- Surrounds a service opening in the lower skin of a drone's port wing, retains two motor controllers and carries an aerial socket.
- Datum: centre of the opening on the outer skin; x outboard, y aft, z into the wing.
- Skin: 1 mm, gently curved; the opening is 105 × 93 mm, corners 4.5 mm.
- A cover plate, 104 × 92 × 1.5 mm, lies flush in it. Six M3 screws at x = ±41, y = -37, 0 and 37 enter inserts 4 mm long.
- The controllers, 75 g each and 70 × 31 × 12 mm, lie on the plate at y = ±17. They leave downwards with their leads, which come off both x ends. The heat sinks under them sit in 66 × 26 mm windows in the plate, which keep them from sliding.
- Aerial: 1/4-36 threaded socket with an 8 mm hexagon, at x = 73, y = -2, upright to the wing's chord plane. The skin has a 14 mm hole there, and the socket's seat may stand through it. Its 170 mm rod hangs in a 22 m/s airstream.
- Load factor in flight 3.8; outdoors, -15 to 40 °C.
- 100 a year.

One sintered PA12 piece does three jobs here, and its underside can follow the curved skin. Moulding it would need a costly tool for a hundred a year.

The ring is 118 × 106 mm, so it laps the skin by 6.5 mm all round. Its seat lies 1.5 mm in, which brings the plate flush. Six 9 mm bosses give the inserts depth.

The controllers rest on the plate, so they only need a stop above. Two bridges, 8 mm wide and 2.5 mm thick, cross at x = ±20 with their undersides at z = 15.5, 2 mm above the controllers. Undersides at z = 13.5, exactly the controllers' top, would leave no room for error: sintering alone can stray by 0.3 mm, and then the plate wouldn't close or the controllers would rattle. A soft silicone foam pad, 8 × 8 × 3 mm, is stuck under each bridge over the middle of each controller, four in all. The closed plate squeezes the pads by 1 mm, or by 0.7 to 1.3 mm with that error. Beyond each controller's ends the opening widens to 98 mm, between the bosses, so the leads come out with it.

An arm reaches outboard to a 13 mm boss for the aerial. It has a 6.6 mm hole and a hexagonal pocket 8.4 mm across flats, which keeps the socket from turning while its nut is tightened from outside.

The model, in build123d:

```python
"""Port controller frame. Bonded inside the lower skin: seat of the plate, two bridges over the controllers, and the antenna's boss.

Drawn in the wing's axes, with z = 0 on its chord plane. The brief's datum is the place that esc_bay() gives: about (337, 56, -14), tilted 3 degrees about x."""

import math
from build123d import *

PORT, STARBOARD = SIDES = (1, -1)
UPPER, LOWER = 1, -1
CUT, KEEP = Mode.SUBTRACT, Mode.INTERSECT
BOND = 0.1  # glue line
GAP = 0.5  # round the cover plate
ROOT_X = 120
SEAM_X = 583
TIP_X = 1530
PLANFORM = [(ROOT_X, -162, 229), (SEAM_X, -101, 241), (TIP_X, 20, 243)]  # x, leading edge, trailing edge
WING_THICK, WING_CAMBER = 0.12, 0.02
SKIN = 1
TRAILING = 0.7  # half thickness of a trailing edge
ESC_AT = (337, 56)
ESC_PLATE = (104, 92, 1.5)
ESC_PITCH = 34
ESC_BODY = (70, 31, 12)
ESC_PAD = 2  # room for soft foam pads between controllers and bridges, 3 thick before they are squeezed
ESC_SCREWS = [(x, y) for x in (-41, 41) for y in (-37, 0, 37)]
ANTENNA_AT = (410, 54, -16)


def aim(origin, z, x=None):
    return Location(Plane(origin, x_dir=x, z_dir=z))


def handed(part, side):
    return part if side == PORT else part.mirror(Plane.YZ)


def block(x0, x1, y0, y1, z0, z1):
    return Solid.make_box(abs(x1 - x0), abs(y1 - y0), abs(z1 - z0), Plane((min(x0, x1), min(y0, y1), min(z0, z1))))


def wing_foil(x):
    """Leading edge, trailing edge, thickness and camber of the wing at x."""
    (x0, le0, te0), (x1, le1, te1) = PLANFORM[:2] if x < SEAM_X else PLANFORM[1:]
    t = (x - x0) / (x1 - x0)
    return le0 + (le1 - le0) * t, te0 + (te1 - te0) * t, WING_THICK, WING_CAMBER


def foil_point(foil, face, root, wall=0.0):
    """(y, z) on the upper (face 1) or lower side of a four-digit section, at the square root of its chord's share."""
    le, te, thick, camber = foil

    def outside(q):
        s = q * q
        half = 5 * thick * (te - le) * (0.2969 * q - 0.126 * s - 0.3516 * s ** 2 + 0.2843 * s ** 3 - 0.1036 * s ** 4) + TRAILING * s
        return Vector(le + (te - le) * s, 4 * camber * (te - le) * s * (1 - s) * (1 - s / 2) + face * half)

    way = (outside(root + 1e-6) - outside(root)).normalized()
    spot = outside(root) + Vector(way.Y, -way.X) * (wall * face)
    return spot.X, spot.Y


def foil_z(foil, face, y, wall=0.0):
    return foil_point(foil, face, math.sqrt((y - foil[0]) / (foil[1] - foil[0])), wall)[1]


def foil_side(foil, x, face, wall=0.0, end=1.0, start=0.0):
    a, b = math.sqrt(start), math.sqrt(end)
    points = [Vector(x, *foil_point(foil, face, a + (b - a) * k / 14, wall)) for k in range(15)]
    return Edge.make_spline(points if start else [Vector(x, foil[0] + wall, 0), *points[1:]], parameters=list(range(15)))


def foil_wire(foil, x, wall=0.0, end=1.0, start=0.0):
    """The section at x, wall inside the skin, between two shares of its chord."""
    upper, lower = (foil_side(foil, x, face, wall, end, start) for face in (UPPER, LOWER))
    return Wire([upper, Edge.make_line(upper @ 1, lower @ 1), lower, *([Edge.make_line(lower @ 0, upper @ 0)] if start else [])])


def foil_body(foil, x0, x1, *inside):
    return Solid.make_loft([foil_wire(foil(x), x, *inside) for x in (x0, x1)], ruled=True)


def rod(place, diameter, start, end):
    """A cylinder on the z axis of a place."""
    return place * Pos(0, 0, min(start, end)) * Solid.make_cylinder(diameter / 2, abs(end - start))


def slab(place, wide, long, corner, start, end):
    """A rounded rectangle at a place, from start to end along its z."""
    with BuildPart() as part:
        with BuildSketch(Plane(place).offset(start)):
            RectangleRounded(wide, long, corner)
        extrude(amount=end - start)
    return part.part


def esc_bay():
    """On the lower skin of the port inner wing, z into the wing."""
    x, y = ESC_AT
    low = lambda dx, dy: Vector(x + dx, y + dy, foil_z(wing_foil(x + dx), LOWER, y + dy))
    across, aft = low(40, 0) - low(-40, 0), low(0, 40) - low(0, -40)
    return aim(low(0, 0), across.cross(aft), across)


side = PORT

bay, (wide, long, seat), antenna = esc_bay(), ESC_PLATE, Pos(*ANTENNA_AT)
top = seat + ESC_BODY[2] + ESC_PAD  # underside of the bridges
with BuildPart() as part:
    add(slab(bay, wide + 14, long + 14, 8, -3, 3.5))
    add(slab(bay * Pos(wide / 2 + 16, 0), 34, 26, 8, -3, 3.5))
    add(foil_body(wing_foil, ROOT_X, SEAM_X, SKIN + BOND), mode=KEEP)
    add([rod(bay * Pos(x, y), 9, 3, 6.5) for x, y in ESC_SCREWS])
    add([bay * block(x - 4, x + 4, -36, 36, 3, top + 2.5) for x in (-20, 20)])
    add(rod(antenna, 13, 0, 4.5))
    add(slab(bay, wide + 2 * GAP, long + 2 * GAP, 4, -5, seat), mode=CUT)
    add(slab(bay, ESC_BODY[0] + 1, ESC_PITCH + ESC_BODY[1] + 1, 1, 0, top), mode=CUT)
    add([slab(bay * Pos(0, end * (ESC_PITCH / 2 + 1)), wide - 6, 25, 3, 0, top) for end in SIDES], mode=CUT)  # a controller comes out with its leads
    add([rod(bay * Pos(x, y), 4, 0, 8) for x, y in ESC_SCREWS], mode=CUT)
    add(rod(antenna, 6.6, -1, 10), mode=CUT)  # SMA bulkhead jack, 1/4-36
    with BuildSketch(Plane(antenna).offset(3)):
        RegularPolygon(4.2, 6, major_radius=False)
    extrude(amount=6, mode=CUT)

result = handed(part.part, side)
```
